An articulated sweeper of 3.9 t needs the shaft on which its centre joint rolls ±8° about the lengthwise axis. Measured from the front face of the yoke plate, which is 25 mm thick with a 60.4 mm centre bore and four 17.5 mm holes on a 114 mm circle, a 3 mm thrust washer (80.5 × 115 mm) begins at 20 mm. Two composite bushes of 80 mm bore and 40 mm length lie at 23.5 to 63.5 mm and 137 to 177 mm. A second washer ends at 181 mm, and a 115 mm retaining cap with three M12 bolts on a 46 mm circle closes the end. Steering can load the shaft with 7 kN m about the upright axis, and traction with 8.4 kN along it, both ways. It works in wet grit; 200 are needed a year.

The steering moment sets the diameter, and the bushes confirm it. At 80 mm the shaft sees 7,000,000 / 50,300 = 139 MPa in bending, which suits 42CrMo4 along the plain shaft. But a sharp corner at the flange, with a 0.4 mm tool radius, would raise this about fourfold, to some 560 MPa, past the yield of about 550 MPa in this size, and steering reverses it. So a round groove 6 mm wide and 3 mm deep is turned into the flange's front face, right against the shaft. It clears the washer, and its 3 mm radius brings the peak down to about 2.3 × 139 = 320 MPa. That is well below yield, and about what this steel bears in endless reversals, which only steering at its full 7 kN m would ask for. The bush centres are 113.5 mm apart, so each carries about 62 kN, or 19 MPa on its projected area.

All diameters share one axis, so the piece is turned, and the journal is ground to 79.95 mm for running play. Wet grit would rust and score bare steel without a seal, and the bushes would wear out. The journal therefore has 0.03 mm of hard chrome, finished to the same 79.95 mm and ending 2 mm short of the groove, whose fatigue strength it would lower. The housing's designer is asked to have each bush pressed 4 mm deeper into the 85 mm bore, which makes room for an 80 × 3 mm O-ring between bush and thrust washer, squeezed to 2.5 mm on the shaft. The bush centres are then 105.5 mm apart, and each bush carries 7,000 / 105.5 = 66 kN, or 21 MPa. The washers and the groove stay outside these rings, and are packed with grease at assembly. A 150 mm flange, 20 mm thick, bolts to the yoke with four tapped M16 holes, and its front face is the first thrust face. The holes come out in that face, under the washer's rim: screws 45 mm long, as thick as plate and flange together, could stand 0.5 mm proud, more than the end play of 0.3 mm, and jam the washer. The screws are therefore M16 × 40, which end 5 mm below the face and hold in 15 mm of thread. A 60 mm spigot, 10 mm long, centres it in the plate.

The journal ends at 181.3 mm, just past the second washer. The cap therefore clamps on the shaft and leaves 0.3 mm of end play. Three M12 holes, 24 mm deep, take its bolts. A 2 mm chamfer leads the shaft into the bushes.

The model, in FreeCAD:

```python
"""Trunnion."""

import math
import FreeCAD as App
import Part
from FreeCAD import Vector

PLAY = 0.05  # taken off a pin that runs in a reamed hole or a bush


def ring(place, diameter, count, start=0):
    """Places on a pitch circle round a place."""
    angles = [math.radians(start + 360 * k / count) for k in range(count)]
    return [place + Vector(math.cos(a), math.sin(a), 0) * (diameter / 2) for a in angles]


def sunk(places, depth):
    return [at - Vector(0, 0, depth) for at in places]


ROOT = 3  # radius of the groove in the thrust face that relieves the corner at the journal
TRUNNION = [(76 - PLAY, 181.3), (80 - PLAY, 179.3), (80 - PLAY, 20), (80 - PLAY + 4 * ROOT, 20), (148, 20), (150, 19), (150, 0), (60, 0), (60, -9), (58, -10)]
TRUNNION_BOLTS, END_BOLTS = ring(Vector(0, 0, 0), 114, 4, 45), ring(Vector(0, 0, 0), 46, 3)


def rod(places, diameter, length):
    """Cylinders that stand on the places."""
    return [Part.makeCylinder(diameter / 2, length, at) for at in places]


def holes(places, diameter, depth=30):
    """Holes that go in from the places."""
    return rod(sunk(places, depth), diameter, depth)


def through(places, diameter, reach=30):
    """Holes that go both ways from the places."""
    return rod(sunk(places, reach), diameter, 2 * reach)


def spindle(outside):
    """A turned piece from its diameters and heights, with the groove between the third and fourth."""
    points = [Vector(d / 2, 0, z) for d, z in outside]
    top, low = Vector(0, 0, outside[0][1]), Vector(0, 0, outside[-1][1])
    bottom = (points[2] + points[3]) * 0.5 - Vector(0, 0, ROOT)
    journal = Part.makePolygon([top] + points[:3])
    groove = Part.Arc(points[2], bottom, points[3]).toShape()
    flange = Part.makePolygon(points[3:] + [low, top])
    profile = Part.Face(Part.Wire(journal.Edges + [groove] + flange.Edges))
    return profile.revolve(Vector(0, 0, 0), Vector(0, 0, 1), 360)


trunnion = spindle(TRUNNION)  # the journal's size includes 0.03 of hard chrome, which ends 2 short of the groove
trunnion = trunnion.cut(through(TRUNNION_BOLTS, 16))  # for M16 x 40 screws, which end 5 below the thrust face
trunnion = trunnion.cut(holes(sunk(END_BOLTS, -TRUNNION[0][1]), 12, 24))

result = trunnion
Part.show(result)
```
